A toy tracked racer pushes loose bricks with a swept blade in two halves. This is the right half.

- Datum: the upper axle where it enters the panel. u runs outward, v down the blade, w out of its face.
- Two cross axles along u carry it, at (v 0, w 0) and (v 16, w −8). Each reaches 7.8 mm in, is 4.8 mm across and has 1.8 mm arms. The panel grips them but pulls off by hand.
- It reaches at least 50 mm outward.
- To pass a 5 mm cable, 0.8v − 0.6w stays under 23.8 mm everywhere.
- Worst load: 4 N at the outer tip.
- For other builds, pins enter along v at u = 12, 20, 28, 36 and 44 (w 0), and along w at (12, 16, −8). Their holes are 4.9 mm.
- 60,000 a year.

The load sits far out, so the shape is a light shell on a strong root. A 1.4 mm skin, level at the top and then curved at 19.5 mm radius, reaches 55 mm outward. A beam under it holds the five pin holes and stiffens it lengthwise; a boss holds the sixth. The boss's lower edge is the lowest point, 0.9 mm inside the cable limit.

At the butt, 4 N × 55 mm = 220 N mm. Even if one axle, of 7.0 mm³ section modulus, took it all, that would be 31 MPa. The axle holes guide first and grip only from 5 mm deep, 0.08 mm tight. Slits free one flank of each barrel, so that it springs and the panel comes off.

It is injection moulded in ABS. Holes run in two directions across the mould's opening, so two slides core them.

CAD program (CadQuery, mm):

```python
"""Blade panel A."""

import math
import cadquery as cq

M = 8  # module: hole pitch of the usual pin-and-beam system
PLAY = 0.1  # each face stands this far inside its module
DRAFT = 0.6  # flanks lean so far from the parting line
BEAM_W = 7.4
BEAM_T = M - 2 * PLAY
HOLE_D = 4.9  # the system's pin hole
SINK_D = 6.2  # its counterbore, for a pin's collar or lip
SINK = 0.8
SEAT = BEAM_T / 2 - SINK  # floor of the counterbore from the middle
CATCH = SEAT - 0.1  # a pin's lip springs out this far from the middle of its hole
LEAD = 0.15
CROSS_D, CROSS_ARM = 4.84, 1.88  # its cross hole
GRIP_D = 4.72
SLIT = 1.1
PIN_LIP_D = 5.5
SKIN = 1.4
PANEL_TOP, PANEL_FLAT, PANEL_R = 4.2, 2, 19.5
PANEL_HEM = -5.6
BUTT_GRIP = 5  # from this depth the cross holes in a butt grip their axles
BOSS_U, BOSS_V, BOSS_W = 1.5 * M, 2 * M, -M
NOTCH_U, NOTCH_V = 19, -1
LONG_OUTLINE = [(PLAY, NOTCH_V, 0), (NOTCH_U, NOTCH_V, 0), (NOTCH_U, -4.8, 0), (55, -4.8, 3), (55, 0.5, 3), (48.5, 7.5, 30), (44.5, 14, 3), (22, 18, 0), (BOSS_U, 19.7, 0), (PLAY, 19.7, 0)]


def turned(*profile):
    """A solid of revolution about z, from (radius, z) corners."""
    return cq.Workplane("XZ").polyline(profile).close().revolve(360, (0, 0, 0), (0, 1, 0))


def drafted(x0, x1, y0, y1, root, tip):
    """A rib or block that narrows from its root to its tip."""
    return (
        cq.Workplane("XY", origin=((x0 + x1) / 2, (y0 + y1) / 2, root))
        .rect(abs(x1 - x0), abs(y1 - y0))
        .extrude(tip - root, taper=DRAFT)
    )


def post(diameter, root, tip):
    """A round boss or core pin on the z axis that narrows from its root to its tip."""
    slope = abs(tip - root) * math.tan(math.radians(DRAFT))
    return turned((0, root), (diameter / 2, root), (diameter / 2 - slope, tip), (0, tip))


def cross(x, diameter, arm, across=None):
    """A cross section at x; the arms along y may have another length."""
    a, ry, rz = arm / 2, (across or diameter) / 2, diameter / 2
    y, z = math.sqrt(ry**2 - a**2), math.sqrt(rz**2 - a**2)
    return (
        cq.Workplane("YZ", origin=(x, 0, 0))
        .moveTo(y, -a)
        .threePointArc((ry, 0), (y, a))
        .lineTo(a, a)
        .lineTo(a, z)
        .threePointArc((0, rz), (-a, z))
        .lineTo(-a, a)
        .lineTo(-y, a)
        .threePointArc((-ry, 0), (-y, -a))
        .lineTo(-a, -a)
        .lineTo(-a, -z)
        .threePointArc((0, -rz), (a, -z))
        .lineTo(a, -a)
        .close()
        .val()
    )


def pin_hole(far_sink=True):
    """The system's pin hole along z, counterbored at +z and, as a rule, at -z."""
    bore, sink, end = HOLE_D / 2, SINK_D / 2, SEAT + SINK + PLAY
    near = [(bore, SEAT - LEAD), (bore + LEAD, SEAT), (sink - 0.06, SEAT), (sink + 0.02, end), (0, end)]
    far = [(r, -z) for r, z in reversed(near)] if far_sink else [(0, -SEAT - 0.3), (bore, -SEAT - 0.3)]
    return turned(*far, *near)


def butt_hole():
    """A panel's blind cross hole, along x from its butt. It narrows to its floor, so that the mould's slide draws."""
    sections = [
        cross(0, CROSS_D + 0.3, CROSS_ARM + 0.3),
        cross(1.5, CROSS_D, CROSS_ARM),
        cross(BUTT_GRIP - 0.5, CROSS_D, CROSS_ARM),
        cross(BUTT_GRIP, CROSS_D, CROSS_ARM, GRIP_D),
        cross(M - PLAY, CROSS_D, CROSS_ARM, GRIP_D),
    ]
    return cq.Workplane(obj=cq.Solid.makeLoft(sections, True))


def butt_slit(side):
    """Opens the underside of that hole's barrel, and parts the flank on that side from the floor, so that it springs"""
    slit = drafted(0, M - 2 * PLAY, -SLIT / 2 - 0.03, SLIT / 2 + 0.03, -M / 2 - 0.1, -1)
    return slit.union(drafted(M - SLIT, M, 0, side * M / 2, -M / 2 - 0.1, CROSS_ARM / 2 - PLAY))


def beneath(depth=0.0):
    """All that lies more than depth under a panel's face, which is level as far as flat and then an arc."""
    centre, radius = PANEL_TOP - PANEL_R, PANEL_R - depth
    middle = radius * math.sqrt(0.5)
    return (
        cq.Workplane("YZ", origin=(-9 * M, 0, 0))
        .moveTo(PANEL_FLAT + radius, centre)
        .threePointArc((PANEL_FLAT + middle, centre + middle), (PANEL_FLAT, PANEL_TOP - depth))
        .lineTo(-3 * M, PANEL_TOP - depth)
        .lineTo(-3 * M, -4 * M)
        .lineTo(PANEL_FLAT + radius, -4 * M)
        .close()
        .extrude(18 * M)
    )


def underside():
    """All that lies under the middle of a wide panel's skin, or lower than its hem."""
    low = cq.Workplane("XY", origin=(0, 0, PANEL_HEM)).rect(18 * M, 10 * M).extrude(-3 * M)
    return beneath(SKIN / 2).union(low)


def skin(outline):
    """The panel's shell, with an outline from (x, y, corner radius)."""
    sheet = (
        cq.Workplane("XY", origin=(0, 0, PANEL_HEM))
        .polyline([(x, y) for x, y, _ in outline])
        .close()
        .extrude(2 * M)
    )
    for x, y, radius in outline:
        if radius:
            sheet = sheet.edges(cq.selectors.NearestToPointSelector((x, y, PANEL_HEM + M))).fillet(radius)
    return sheet.intersect(beneath()).cut(beneath(SKIN))


def lug(start, holes, top):
    """A beam under the skin with pin holes across it; the lips of the pins spring out behind its +v face."""
    radius, last = BEAM_W / 2, holes[-1]
    side = (
        cq.Workplane("XZ")
        .moveTo(0, -radius)
        .lineTo(last, -radius)
        .threePointArc((last + radius * math.sqrt(0.5), -radius * math.sqrt(0.5)), (last + radius, 0))
        .lineTo(8 * M, 0)
        .lineTo(8 * M, M)
        .lineTo(0, M)
        .close()
        .extrude(M, both=True)
    )
    return drafted(start, last + radius + 0.04, PLAY - M / 2, CATCH + 0.05, top, -M / 2).intersect(side)


def lip_room():
    """Hollow in the skin behind a lug's hole, for the lip of a pin."""
    return cq.Workplane("XY", origin=(0, 0, -CATCH - 0.08)).circle(PIN_LIP_D / 2 + PLAY).extrude(-1)


def boss():
    """The boss at the panel's far edge and the wall across its butt, as far as the skin."""
    radius = BEAM_W / 2 - 0.15
    barrel = (
        cq.Workplane("YZ")
        .moveTo(BOSS_V - M, BOSS_W)
        .lineTo(BOSS_V - radius, BOSS_W)
        .threePointArc((BOSS_V, BOSS_W - radius), (BOSS_V + radius, BOSS_W))
        .lineTo(BOSS_V + M, BOSS_W)
        .lineTo(BOSS_V + M, BOSS_W + 2 * M)
        .lineTo(BOSS_V - M, BOSS_W + 2 * M)
        .close()
        .extrude(2 * M)
    )
    under = drafted(PLAY, BOSS_U, BOSS_V - radius, BOSS_V + radius, 2, BOSS_W - M / 2).intersect(barrel)
    under = under.union(post(BEAM_W + 2, 3, BOSS_W + 2.9).translate((BOSS_U, BOSS_V, 0)))

    # wall across the butt
    side = (
        cq.Workplane("YZ")
        .polyline([(0, -1), (BOSS_V, BOSS_W - 0.5), (BOSS_V, M), (0, M)])
        .close()
        .extrude(M)
    )
    wall = drafted(PLAY, PLAY + SKIN, 0, BOSS_V, PANEL_TOP, BOSS_W - 1).intersect(side)
    return under.union(wall).intersect(underside())


def panel():
    holes = [BOSS_U + k * M for k in range(5)]
    part = skin(LONG_OUTLINE).union(boss()).union(lug(PLAY, holes, PANEL_TOP - SKIN / 2))

    at_boss = (BOSS_U, BOSS_V, BOSS_W)
    part = (
        part.union(post(BEAM_W + 0.2, BEAM_T / 2, -BEAM_T / 2).translate(at_boss))
        .cut(post(BEAM_W + 0.1, 2 * M, BEAM_T / 2).translate(at_boss))
        .cut(pin_hole().translate(at_boss))
    )

    # way for a pin's collar under the overhanging skin
    collar_room = cq.Workplane("XY", origin=(0, 0, M / 2 - PLAY / 2)).circle(SINK_D / 2 + PLAY).extrude(1)
    for tool in (pin_hole(far_sink=False), lip_room(), collar_room):
        tool = tool.rotate((0, 0, 0), (1, 0, 0), 90)
        for u in holes:
            part = part.cut(tool.translate((u, 0, 0)))

    for at, inward in (((0, 0, 0), 1), ((0, BOSS_V, BOSS_W), -1)):
        part = part.cut(butt_hole().translate(at)).cut(butt_slit(inward).translate(at))
    return part


result = panel()
```
